Wires run along the flat outer side of a robot's forearm and need a cover that a technician can take off. The forearm offers a milled rim with half-round ends, 37 mm in radius at one end and 38 mm at the other, their centres 186 mm apart, and with sides between them that lie 0.6 mm further in; from the middle of the rim, M2.5 threads 6 mm deep lie at 124.5 mm each way on the centreline, and at 46.5 mm each way along it and 31.7 mm to both sides. The tied wires stand about 11 mm above the rim along the middle. People work beside the arm and may bump into it, indoors; the yearly need is 500.

The screw pattern is the same from both ends, so I make the cover symmetrical: both ends have a radius of 36.8 mm, just inside the smaller end of the rim. It then fits either way round and cannot be put on wrongly. Along the sides next to the smaller end it overhangs the rim by up to 0.4 mm, which still leaves 1.8 mm of its wall on the metal.

PC-ABS, injection moulded, gives a tough 2.2 mm shell with its screw wells in one shot. The outside is 14 mm high, which leaves 11.8 mm inside for the wires. Only the middle needs that height, so a bevel all round drops 6 mm over 20 mm toward the edge, and a 5 mm radius rounds the corner below it. The low side walls are drafted by 2°.

The six screws sit in wells with 5 mm floors, so M2.5×10 screws have 5 mm for the threads and their heads stay below the surface. Each well's boss runs into the nearest wall. The edge lies flat on the milled rim.

The part in CadQuery (millimetres):

```python
"""Forearm cover. The origin is the centre of one half-round end, 93 mm from the middle of the rim; y runs to the other end, z away from the rim."""

import math
import cadquery as cq

FORE = 300  # J3 to J5
FORE_ROOT = 114
ROOT_R = 37
COVER_WALL, COVER_DRAFT = 2.2, 1
WELL = 5.3
WELL_WALL = 1.1
WELL_FLOOR = 5
FORE_COVER = dict(r0=ROOT_R - 0.2, length=FORE - FORE_ROOT, high=14, bevel=20, drop=6,  # fits either way round
                  screws=[(x, (FORE - FORE_ROOT) / 2 + end * y) for end in (-1, 1) for x, y in ((0, 124.5), (31.7, 46.5), (-31.7, 46.5))])
COVER_EDGE = 5


def turned(profile):
    """A ring or disc from its half section, given as (diameter, z)."""
    return cq.Workplane("XZ").polyline([(d / 2, z) for d, z in profile]).close().revolve(360, (0, 0), (0, 1))


def screw_boss(at, turn, high):
    """A boss round a screw's well that runs out into the side wall."""
    half = WELL / 2 + WELL_WALL
    boss = cq.Workplane("XY").center(6, 0).slot2D(12 + 2 * half, 2 * half).extrude(high, taper=-0.6)
    return boss.rotate((0, 0, 0), (0, 0, 1), turn).translate(at)


def screw_well(at):
    return turned([(0, 0), (3.2, 0), (3.3, WELL_FLOOR), (WELL, WELL_FLOOR), (WELL + 1.5, WELL_FLOOR + 70), (0, WELL_FLOOR + 70)]).translate(at)


def cover_dome(cover, wall=0):
    """The cover's outer body, or with wall the room in it: a flat strip between bevels, on a low drafted wall."""
    r0 = cover["r0"] - wall
    length = cover["length"]
    high = cover["high"] - wall
    share = 1 - 0.85 * wall / cover["bevel"]
    draft = math.radians(2 * COVER_DRAFT)
    eaves = high - cover["drop"] * share * math.cos(draft)  # the drop is measured down the drafted wall
    side = [(r0, 0), (r0 - eaves * math.tan(draft), eaves), (r0 - high * math.tan(draft) - cover["bevel"] * share, high)]

    section = cq.Workplane("XZ", origin=(0, length, 0))
    strip = section.polyline(side + [(-x, z) for x, z in reversed(side)]).close().extrude(length)
    end = section.polyline([(0, 0), *side, (0, high)]).close().revolve(180, (0, 0), (0, 1))
    middle = length / 2
    dome = strip.union(end).union(end.rotate((0, middle, 0), (0, middle, 1), 180))
    return dome.edges().filter(lambda e: abs(e.Center().z - eaves) < 0.2).fillet(COVER_EDGE - wall)


def outward(x, y):
    """The turn from a cover's screw to the nearest wall."""
    return (0 if x > 0 else 180) if x else (90 if y > 0 else 270)


def cover_room(cover):
    room = cover_dome(cover, COVER_WALL)
    for x, y in cover["screws"]:
        room = room.cut(screw_boss((x, y, -1), outward(x, y), 20))
    return room


cover = FORE_COVER

piece = cover_dome(cover).cut(cover_room(cover))
for x, y in cover["screws"]:
    piece = piece.cut(screw_well((x, y, 0)))

result = piece
```
